Each foot of a wheeled toy robot is open underneath and needs a cover that keeps fingers out, carries no weight and stays at least 1 mm off the floor; 200,000 a year. From the floor under the ankle, x to the rear, the side walls of the 44 mm wide foot shell end 3.8 mm up and its toe and heel 1.3 mm up, its opening runs from x −50.7 to 36.7 at the sides and 2 mm further each way in the middle, and both ends have a rebate 26.8 mm wide and 2 mm deep between 2.35 and 4.05 mm up. Two 24 mm wheels turn at x 25, from 12.4 to 18 mm off the middle, a roller of 14 mm diameter and 10 mm width, put in from below after the cover, at x −41, and between them a gear case 23.9 mm wide comes down to 2 mm at the wheels, to 3.9 mm ahead of them as far as x 2, and to 5.45 mm under the motor, as far as x −24.6; it offers two lugs with 2.6 mm slots, open outward, undersides 10.5 mm up, at x −10 and 14.8 mm off the middle.

As a cover without load it can be a plain 2.5 mm ABS plate, moulded flat, with its lower face 1.3 mm above the floor. It fills the foot's full width, so the only joint shows as a line round the edge.

I fix it to the gear case, not to the shell. Two 5 mm bosses, 6.7 mm tall, reach up to the case's lugs and take screws from above, so no screw head faces the floor. A low rib rests against the case ahead of them. The shell then closes over the plate: a 26 mm wide tongue at each end lies in the rebates, and two ribs, 1.5 mm high, stand inside the shell's side walls and keep them in line. Those walls slide in over the plate, and a flat upper face would leave them as little as 0.01 mm to spare, less than mouldings vary. So the upper face has a step 0.2 mm deep and about 2.5 mm wide along both sides, wider at the heel's corners, where the walls curve inward; it gives them 0.2 mm.

One window, 37 mm wide, clears both wheels and the deep part of the gear case, and a narrower one ahead of it clears the rest. The roller's is 14.6 × 11.2 mm, which leaves 0.6 mm beside it. The 14 mm roller goes in through this window, and one just 14 mm long would give it no play lengthwise; this one leaves 0.3 mm at each end.

The model, in CadQuery:

```python
"""Sole. A cover that carries no load. Lies upside down: its upper face on z = 0, 3.8 mm above the floor, Z down, X to the rear from under the ankle."""

import math
import cadquery as cq

DRAFT = 1
FINE_DRAFT = 0.6
SHUT_DRAFT = 5  # of the faces on which a mould's halves shut, and of the ends of the deep openings beside them
PILOT_D = 1.9
POST_D = 5
SOLE_Z, SOLE_T = 1.3, 2.5  # the heel meets the floor before the robot can tip backward
FOOT_ROWS = [(SOLE_Z, -72, 44, 22, 0, 0.73, -0.2), (5.8, -72, 44, 22, 0, 0.73, -0.2), (10, -66.5, 43.6, 21.2, 0, 0.58, -0.24), (25, -40.7, 43, 20.9, 0, 0.72, -0.48), (35, -23.5, 37, 19.9, 0, 0.83, -0.72)]
SOLE_ENDS, SOLE_RAKED = (-50.7, 36.7), 23  # ends of the shell's opening, 23 mm off the middle; toward the middle it grows longer
SOLE_TONGUE, SOLE_TONGUE_W, SOLE_LEDGE = 2, 26, 1.05
SOLE_STEP, SOLE_STEP_W = 0.2, 2.5  # along both sides of the upper face, under the foot's walls
ROLLER_Y = -41
ROLLER_D = 14
ROLLER_W = 10
MODULE = 0.5
PINION_TEETH = 10
WHEEL_TEETH = 32
CENTRES = MODULE * (PINION_TEETH + WHEEL_TEETH) / 2 - 0.05  # the play of the bores opens it under load
WHEEL_D = 24
WHEEL_OUT = 18
AXLE, MOTOR_Z = (25, WHEEL_D / 2), 14.5
GEAR_A = (AXLE[0] - math.sqrt(CENTRES**2 - (MOTOR_Z - AXLE[1]) ** 2), MOTOR_Z)  # pin of the crown wheel and the third gear
MOTOR_FLATS = 15.1
MOTOR_L = 25
MOTOR_FACE = GEAR_A[0] - 13
CASE_OUT = 11.95
CASE_WALL = 1.4
MOTOR_ROOM = (MOTOR_FACE - MOTOR_L - 0.1, MOTOR_Z - MOTOR_FLATS / 2 - 0.1)  # its front lower corner
CASE_FOOT, CASE_FOOT_OUT = (-10, 10.5), 14.8  # where the case is screwed to the sole


def tan(degrees):
    return math.tan(math.radians(degrees))


def opening(x0, x1, out, radius=0):
    """A cutter through the sole, out to both sides of the middle. True to size at z = 0, it widens upward."""
    high = SOLE_T + 1
    grow = high * tan(DRAFT)
    sketch = cq.Sketch().rect(x1 - x0 + 2 * grow, 2 * (out + grow))
    if radius:
        sketch = sketch.vertices().fillet(radius + grow)
    return cq.Workplane("XY", origin=((x0 + x1) / 2, 0, high)).placeSketch(sketch).extrude(-high, taper=DRAFT)


def reach(y):
    return (SOLE_RAKED - y) * tan(SHUT_DRAFT) - 0.4


(front, back), (_, toe, heel, wide, _, share, ball) = SOLE_ENDS, FOOT_ROWS[0]
ball_at = (toe + heel) / 2 + ball * (heel - toe) / 2
narrow = wide * (share + (1 - share) * (front - toe) / (ball_at - toe))
half = [(front - reach(narrow), narrow - 0.3), (ball_at, wide), (back + reach(wide), wide - 0.3)]
tip = (front - reach(0), 0)
plan = [tip, *((x, -y) for x, y in half), (back + reach(0), 0), *half[::-1], tip]
tongue = SOLE_T - SOLE_LEDGE - 0.3

outline = cq.Sketch().polygon(plan).vertices(">Y or <Y").fillet(30)
sole = cq.Workplane("XY").placeSketch(outline).extrude(SOLE_T, taper=DRAFT)

step = (
    cq.Workplane("XY", origin=(0, 0, -1))
    .polyline([(front - 1, narrow - 0.3 - SOLE_STEP_W), (ball_at + 2, wide - SOLE_STEP_W), (back - 5, wide - SOLE_STEP_W), (back + 1, wide - 5), (back + 1, wide + 1), (front - 1, wide + 1)])  # wider at the heel, where the walls curve inward
    .close()
    .extrude(SOLE_STEP + 1)
)
sole = sole.cut(step).cut(step.mirror("XZ"))  # the foot's walls slide in over it

sole = sole.union(
    cq.Workplane("XY")
    .center((front + back) / 2, 0)
    .rect(back - front + 2 * (reach(0) + SOLE_TONGUE), SOLE_TONGUE_W)
    .extrude(tongue, taper=DRAFT)
)

sole = (
    sole.cut(opening(GEAR_A[0] - 4, AXLE[0] + WHEEL_D / 2 - 1.6, WHEEL_OUT + 0.5, 1))  # wheels and gear case
    .cut(opening(MOTOR_FACE - 0.4, GEAR_A[0], CASE_OUT + 0.3))
    .cut(opening(ROLLER_Y - ROLLER_D / 2 - 0.3, ROLLER_Y + ROLLER_D / 2 + 0.3, ROLLER_W / 2 + 0.6, 0.8))  # the roller goes in through it
)

boss, rest = SOLE_Z + SOLE_T - CASE_FOOT[1], SOLE_Z + SOLE_T - MOTOR_ROOM[1] + CASE_WALL
sole = sole.union(
    cq.Workplane("XY")
    .center(MOTOR_ROOM[0] + CASE_WALL / 2, 0)
    .rect(CASE_WALL, 16)
    .extrude(rest, taper=DRAFT)
)  # rests against the case

posts = [(CASE_FOOT[0], side * CASE_FOOT_OUT) for side in (1, -1)]
sole = sole.union(
    cq.Workplane("XY")
    .pushPoints(posts)
    .circle(POST_D / 2 - boss * tan(FINE_DRAFT))
    .extrude(boss, taper=FINE_DRAFT)
)
sole = sole.cut(
    cq.Workplane("XY", origin=(0, 0, boss))
    .pushPoints(posts)
    .circle(PILOT_D / 2)
    .extrude(0.6 - boss, taper=FINE_DRAFT)
)
sole = sole.union(
    cq.Workplane("XY")
    .pushPoints([(-6, 18.9), (-6, -18.9)])
    .rect(28, 1.2)
    .extrude(-1.5, taper=DRAFT)
)  # locates the foot's walls

result = sole
```
